- One piece for two places in a starter drive, two per unit: 40,000 a year.
- Place 1 closes a roller clutch. It lies between the drum's flat end and a sheet cover with a 40.7 mm bore and a 0.8 mm inside corner radius.
- There it must cover roller pockets that reach 17.2 mm from the axis, and retain a 24 mm race on a 20 mm neck. The neck's root is rounded by 0.5 mm.
- Place 2 backs three sliding weights on the same 20 mm neck, in front of a circlip that reaches 13.5 mm from the axis. The weights' inner edges move between 10 and 12.1 mm from the axis. A cup of 44 mm bore surrounds it.
- Up to 1 mm of length is free in each place.
- Light end loads, rubbing, grease.

Both places share the neck, so one plain disc can serve both and needs one die.

The outside is 39.2 mm: the cover's corner centres it, it reaches well past the roller pockets, and it clears the cup by 2.4 mm a side. The bore is 20.8 mm. That passes the neck with play, and still overlaps the 24 mm race by 1.6 mm a side, so the race can't leave the drum.

Rollers, springs and weights rub on it, so it is spring steel, 0.8 mm thick, which fits the free length. It is blanked in a compound die that cuts bore and outside together, then tumbled so that no burr scrapes the rollers, and blackened. Grease does the rest.

CAD program (OpenSCAD, mm):

```openscad
// Washer.

$fn = 96;

// centred by the cover's corner
washer_d = 39.2;
washer_bore = 20.8;
washer_t = 0.8;

eps = 0.01;

module washer(outside, bore, thickness) {
    difference() {
        cylinder(d = outside, h = thickness);
        translate([0, 0, -eps])
            cylinder(d = bore, h = thickness + 2 * eps);
    }
}

washer(washer_d, washer_bore, washer_t);
```
